Two lamps on a toy robot's circuit board must light its whole blue chest lens evenly instead of showing as two dots. Taking the middle of the board's front face as datum, the lamps sit 8 mm to either side and 8 mm up. The part lies in a shield-shaped recess of the lens, bounded by a top arc of radius 72.6 centred 53 below the datum and two side arcs of radius 76.4 centred 39 to the far side and 45 above, with corners of 7.6 at the top and 11.6 at the foot. These sizes are those at its mouth, by the board; its walls close in by 1 degree toward the front. A ledge 0.8 mm wide runs round the recess, 3 mm ahead of the board. Nothing but the lamps stands on this side of the board. It carries no load beyond being held between ledge and board, and 100,000 are needed a year.

The light has to pass through and scatter; the part is a clear polystyrene moulding with a textured front. The plate is 1.2 mm thick, and its front carries a grid of ribs 1 mm wide and 0.5 mm high, 4 mm apart.

As drawn, the part misses its main need: the ribs' tops and the fields between them are flat and parallel to the back, so the light goes straight through them and each lamp still shows as a dot. Opal polystyrene would not cure this: so close to the lamps, the plate would glow brightly only in a patch about 2 mm wide over each. Nor would a lens in a light-diffusing blue grade be enough with two lamps. Its inner face lies 13 mm ahead of the board in the middle, 12 mm ahead of the lamps, and the light that a flat lamp throws on it falls with the fourth power of the cosine of the angle. Over one lamp, the two together give 1 + 0.13 = 1.13; at the lens's foot, 25 mm below them, they give 2 x 0.030 = 0.060, about 19 times less.

So no cure lies within the brief, and the lead engineer must choose before anything is moulded. The proposal is the diffusing lens with more lamps, spread over the whole recess and no further apart than the lens lies ahead of them: 12 mm in the middle, and 7 mm at the sides, where the lens curves back. That takes about 20 lamps; this plate then has no work left and is not made. If the board keeps two lamps, the lens is not lit evenly, with or without this plate.

All round, the outline is 0.18 mm smaller than the recess's mouth, which leaves a gap of 0.13 mm at the ledge. The grid ends 0.33 mm inside the ledge, so that the flat rim bears on it. Three 2 mm posts, 1.75 mm long, reach back to the board, two high at the sides and one low in the middle, clear of both lamps. Plate and posts make 2.95 mm in a 3 mm space: the part is held without screws or glue, and 1.75 mm remains for the lamps.

CAD program (CadQuery, mm):

```python
"""Chest diffuser. The clear, gridded plate that is meant to spread the lamps' light behind the lens; it stands on the circuit board, under the lens's ledge.
Drawn in its place in the robot: the front is -y, up is +z, and the middle of the board's front face is at (0, -22, 105)."""

import cadquery as cq

RUN = 0.2  # inset of the plate from the recess's outline, whose draft starts 1 mm behind the mouth
FAR = 70  # length of the grid's ribs before they are trimmed to the outline
LENS_WALL = 1.4
LENS_TOP, LENS_TOP_R, LENS_SIDE_R, LENS_SIDE_CENTRE, LENS_RADII = 126, 74, 77.8, (-39, 150), (9, 13)
LENS_BACK = -22
LENS_LEDGE = 0.8
LENS_GRID = 4
GRID_RIB = (1, 0.5)
DIFFUSER_Y = (-25, -23.8)
DIFFUSER_POSTS = [(-18, 115), (18, 115), (0, 99)]
MAIN_BOARD_Z = 105


def lens_outline(grow):
    """A shield with bowed sides and round corners."""
    outline = cq.Sketch().push([(0, LENS_TOP - LENS_TOP_R)]).circle(LENS_TOP_R + grow)
    for s in (1, -1):
        outline = outline.push([(s * LENS_SIDE_CENTRE[0], LENS_SIDE_CENTRE[1])]).circle(LENS_SIDE_R + grow, mode="i")
    outline = outline.reset().vertices("<Y").fillet(LENS_RADII[1] + grow)
    return outline.reset().vertices(">Y").fillet(LENS_RADII[0] + grow).reset()


front, back = DIFFUSER_Y
plate = (
    cq.Workplane("XZ", origin=(0, back, 0))
    .placeSketch(lens_outline(-LENS_WALL - RUN))
    .extrude(back - front)
)

grid_plane = cq.Workplane("XZ", origin=(0, front, MAIN_BOARD_Z))
uprights = grid_plane.rarray(LENS_GRID, 1, 12, 1).rect(GRID_RIB[0], FAR).extrude(GRID_RIB[1])
crossbars = grid_plane.rarray(1, LENS_GRID, 1, 8).rect(FAR, GRID_RIB[0]).extrude(GRID_RIB[1])
grid_area = (
    cq.Workplane("XZ", origin=(0, front, 0))
    .placeSketch(lens_outline(-LENS_WALL - LENS_LEDGE - 0.4))
    .extrude(GRID_RIB[1])
)
grid = uprights.union(crossbars).intersect(grid_area)

posts = (
    cq.Workplane("XZ", origin=(0, back, 0))
    .pushPoints(DIFFUSER_POSTS)
    .circle(1)
    .extrude(back - (LENS_BACK - 0.05))
)

result = plate.union(grid).union(posts)
```
